Please design the lid's shell for a flower trimmer, 200 a year. It closes over a turning drum, lets in the suction air, and is lifted by hand from the front.

All sizes are from the drum's axis, with angles from the rear over the top. Two arches carry the shell. Their outer radius is 106.3 mm, they are 12 mm thick with inner faces 620 mm apart, and each has M4 threads at mid-thickness at 35, 85 and 144 degrees. Hinge lugs take up the arches' rims below 20 degrees. At the front a latch lever at each end, in line with the arch and up to 51.5 mm above the axis, must stay free for a thumb. Below the axis the shell hangs between fixed plates, also 620 mm apart. A hood lies 55 mm below the axis at the front.

Air leaves by a 100 mm port, and the shell must not throttle it. Lifting takes up to 40 N; a tug while latched may reach 100 N. Resin and alcohol are everyday matters.

This is one sheet of 1.2 mm stainless 304, laser-cut flat with all its holes, rolled to 106.3 mm inside and passivated. It wraps from 4 to 195 degrees.

The main shell is 608 mm wide and hangs with 6 mm to spare at each fixed plate. Only between 25 and 149.5 degrees does it widen to 644 mm, to lie on the arches. It stops there because the latch levers begin at about 151 degrees. Six 4.8 mm holes match the arch threads.

Eight staggered rows of eight holes, graded from 9 to 28 mm, and a ninth with only its two 9 mm end holes give 199 cm². The port has 79 cm², so the shell doesn't throttle it.

A flat skirt 15 mm deep stiffens the front edge and ends 42 mm below the axis, clear of the hood. A lip 112 mm wide, bent outward from the skirt, is the grip. A 100 N tug at its tip gives 100 x 11.7 / 27 = 43 MPa at the bend.

The part in FreeCAD (millimetres):

```python
"""Cover."""

from math import cos, radians, sin

import FreeCAD as App
import Part
from FreeCAD import Vector

FEED, OUTLET = -1, 1  # the two ends, as signs of x
SIDES = (OUTLET, FEED)
CLEAR = {3: 3.4, 4: 4.8, 5: 5.5, 6: 6.6, 8: 9}  # ISO 273 clearance holes
BEND_R = 1.5

LENGTH = 650
SKIN, PLATE = 3, 12
OUTER = LENGTH / 2 - SKIN
INNER = OUTER - PLATE
RING_R = 107.5
COVER_T = 1.2
ARCH_R = RING_R - COVER_T
COVER_FROM, COVER_TO, COVER_X, COVER_EARS, SKIRT = 4, 195, 304, (25, 149.5), 15
COVER_SCREW_ANGLES = (35, 85, 144)
GRIP_W, GRIP_ROOT, GRIP_LEG = 112, 3, 9
GRIP_MITRE = 4
VENT_ROWS, VENT_FIRST, VENT_STEP, VENT_PITCH, VENT_STAGGER, VENT_D = 9, 173, 18.5, 57, 14, (9, 15, 22, 28, 28, 22, 15, 9)

X_AXIS = Vector(1, 0, 0)


def face(points):
    """A flat face with the given corners."""
    return Part.Face(Part.makePolygon(points + points[:1]))


def arch(start, end, left, right, margin=0):
    """A part of the drum's cover, from start to end and from left to right, thicker by margin on both sides."""
    y, z = cos(radians(start)), sin(radians(start))
    low, high = ARCH_R - margin, RING_R + margin
    section = face([
        Vector(x, r * y, r * z)
        for x, r in ((left, low), (right, low), (right, high), (left, high))
    ])
    return section.revolve(Vector(0, 0, 0), X_AXIS, end - start)


def drill(body, angle, holes):
    """Radial holes, given as (x, diameter), in a row along the drum."""
    y, z = cos(radians(angle)), sin(radians(angle))
    r = RING_R + 1
    return body.cut([
        Part.makeCylinder(d / 2, 5, Vector(x, r * y, r * z), Vector(0, -y, -z))
        for x, d in holes
    ])


# the full width is left only at the ears
cover = arch(COVER_FROM, COVER_TO, -OUTER, OUTER)
corner = OUTER + 1 - COVER_X
cover = cover.cut([
    arch(start, end, left, left + corner, 1)
    for start, end in ((COVER_FROM - 1, COVER_EARS[0]), (COVER_EARS[1], COVER_TO + 1))
    for left in (-OUTER - 1, COVER_X)
])

# the skirt and its grip, drawn on top of the drum and turned to the cover's edge
notch = GRIP_W / 2 + 2
skirt = face([
    Vector(x, y, ARCH_R)
    for x, y in (
        (-COVER_X, 0), (-COVER_X, -SKIRT), (-notch, -SKIRT), (-notch, -GRIP_ROOT),
        (notch, -GRIP_ROOT), (notch, -SKIRT), (COVER_X, -SKIRT), (COVER_X, 0),
    )
]).extrude(Vector(0, 0, COVER_T))
corners = [
    e for e in skirt.Edges
    if abs(e.Length - COVER_T) < 1e-6 and all(abs(v.Y + SKIRT) < 1e-6 for v in e.Vertexes)
]
skirt = skirt.makeFillet(3, corners)

bend = face([
    Vector(-GRIP_W / 2, -GRIP_ROOT, ARCH_R),
    Vector(GRIP_W / 2, -GRIP_ROOT, ARCH_R),
    Vector(GRIP_W / 2, -GRIP_ROOT, RING_R),
    Vector(-GRIP_W / 2, -GRIP_ROOT, RING_R),
]).revolve(Vector(0, -GRIP_ROOT, RING_R + BEND_R), Vector(-1, 0, 0), 90)

leg = face([
    Vector(x, -GRIP_ROOT - BEND_R, RING_R + BEND_R + z)
    for x, z in (
        (-GRIP_W / 2, 0), (GRIP_W / 2, 0),
        (GRIP_W / 2 - GRIP_MITRE, GRIP_LEG), (-GRIP_W / 2 + GRIP_MITRE, GRIP_LEG),
    )
]).extrude(Vector(0, -COVER_T, 0))

skirt = skirt.fuse(bend).fuse(leg)
skirt.rotate(Vector(0, 0, 0), X_AXIS, COVER_TO - 90)
cover = cover.fuse(skirt).removeSplitter()

for row in range(VENT_ROWS):
    vents = [
        ((k - (len(VENT_D) - 1) / 2) * VENT_PITCH + VENT_STAGGER * (-1) ** row, d)
        for k, d in enumerate(VENT_D)
    ]
    if row == VENT_ROWS - 1:
        vents = [vents[0], vents[-1]]  # the last row has only its two end vents
    cover = drill(cover, VENT_FIRST - row * VENT_STEP, vents)

for a in COVER_SCREW_ANGLES:
    cover = drill(cover, a, [(s * (INNER + PLATE / 2), CLEAR[4]) for s in SIDES])

result = cover
Part.show(result)
```
